Ten of these half-covers are needed a year; two, meeting at mid-length, hang a plain steel cylinder under a swinging horizontal tube and shield people from it. The tube is 25 mm across; the cylinder is 50 mm across, 120 mm long and 1.85 kg, with its axis 40 mm below the tube's. Clamps on the tube leave 130 mm between them, and below the tube each has an open channel 21 mm wide inside, starting 66 mm from mid-length with its floor 21.5 mm below the tube's axis, which may be used to stop the cover turning; fixed posts pass 123 mm below that axis, and hands and clothes brush the outside.

Two offset bores in a round shell would need a costly mould, so the half is printed in PA12 powder and dyed black. One shape serves both ends. It is open at the joint, where the loose powder comes out.

The bores have 0.5 mm of play across: 25.5 mm right through for the tube, 50.5 mm and 60.5 mm deep for the steel. That leaves a 4.5 mm end wall to hold the cylinder lengthwise, and 2 mm between the bores. The narrow wedges beside the steel are filled solid. Lengthwise the steel needs play too: two 60 mm bores would make just its 120 mm, so a print or a cylinder a few tenths of a millimetre out would hold the halves apart. The extra 0.5 mm in each half gives 1 mm over the pair.

The shell is about 99 mm across, with a 102 mm belt at the joint and rounded ends. Its axis lies 19 mm below the tube's, so the lowest point is 70 mm down, clear of the posts.

The weight hangs under the tube but could still swing round it. A tongue 20.5 mm wide and 4 mm long reaches 3 mm into the clamp's channel and prevents that.

The part in build123d (millimetres):

```python
"""Weight cover. Half of the cover, about its own axis z; the arm lies above that axis (+y), and the core below."""

from math import cos, radians, sin
from build123d import *

BAND_T = 1.5
SADDLE_W = 24
SADDLE_SEAT = 6
ARM_D = 25
WEIGHT_L = 130
WEIGHT_D = 99
WEIGHT_DROP = 19
WEIGHT_WALL = 2.5
WEIGHT_BELT = 46
CORE_D, CORE_L, CORE_DROP, PRINT_PLAY = 50, 120, 40, 0.5
BOTTOM, TOP = (Align.CENTER, Align.CENTER, Align.MIN), (Align.CENTER, Align.CENTER, Align.MAX)


def polar(r, angle):
    return r * cos(radians(angle)), r * sin(radians(angle))


def half_section(outside, inside=()):
    """A turned section from (radius, z) corners, both lists from the bottom up; a third number rounds that corner."""
    corners = [*outside, *(inside[::-1] or [(0, outside[-1][1]), (0, outside[0][1])])]
    with BuildSketch(Plane.XZ) as section:
        Polygon(*[c[:2] for c in corners], align=None)
        for r, z, *radius in corners:
            if radius:
                fillet(section.vertices().sort_by_distance((r, z, 0))[0], radius[0])
    return section.sketch


def bore(d, depth, *places):
    """Plain holes that start at each place and run against its z axis."""
    with Locations(*places):
        Cylinder(d / 2, depth, align=TOP, mode=Mode.SUBTRACT)


def saddle_rise(d):
    return SADDLE_SEAT + BAND_T + d / 2


def sector(inner, outer, middle, half, z):
    with BuildSketch(Plane.XY.offset(z)) as piece:
        Circle(outer)
        Circle(inner, mode=Mode.SUBTRACT)
        Polygon((0, 0), *[polar(2 * outer, middle + k * half) for k in (-1, 0, 1)], align=None, mode=Mode.INTERSECT)
    return piece.sketch


r, end, belt = WEIGHT_D / 2, WEIGHT_L / 2, WEIGHT_BELT / 2
rooms = ((WEIGHT_DROP, ARM_D + PRINT_PLAY, end), (WEIGHT_DROP - CORE_DROP, CORE_D + PRINT_PLAY, CORE_L / 2 + PRINT_PLAY))  # the core has play lengthwise too, so that the halves meet
with BuildPart() as cover:
    revolve(half_section([(r + 1.5, 0), (r + 1.5, belt, 1.5), (r - 1, belt + 3, 2), (r + 1, belt + 14, 30), (r, end, 7)]), Axis.Z)
    Cylinder(r - 1 - WEIGHT_WALL, end - 5, align=BOTTOM, mode=Mode.SUBTRACT)
    for y, d, depth in rooms:
        with Locations((0, y)):
            Cylinder(d / 2 + 1.5, end - 5, align=BOTTOM)
    extrude(sector(r - 12, r - 2, -90, 36, 0), end - 5)  # fills the narrow wedges beside the core
    for y, d, depth in rooms:
        bore(d, depth, (0, y, depth))
    with Locations((0, WEIGHT_DROP - saddle_rise(ARM_D) - BAND_T - 3.8, end)):
        Box(SADDLE_W - 2 * BAND_T - PRINT_PLAY, 4, 4, align=BOTTOM)  # a tongue in the clamp's channel stops it turning

result = cover.part
```
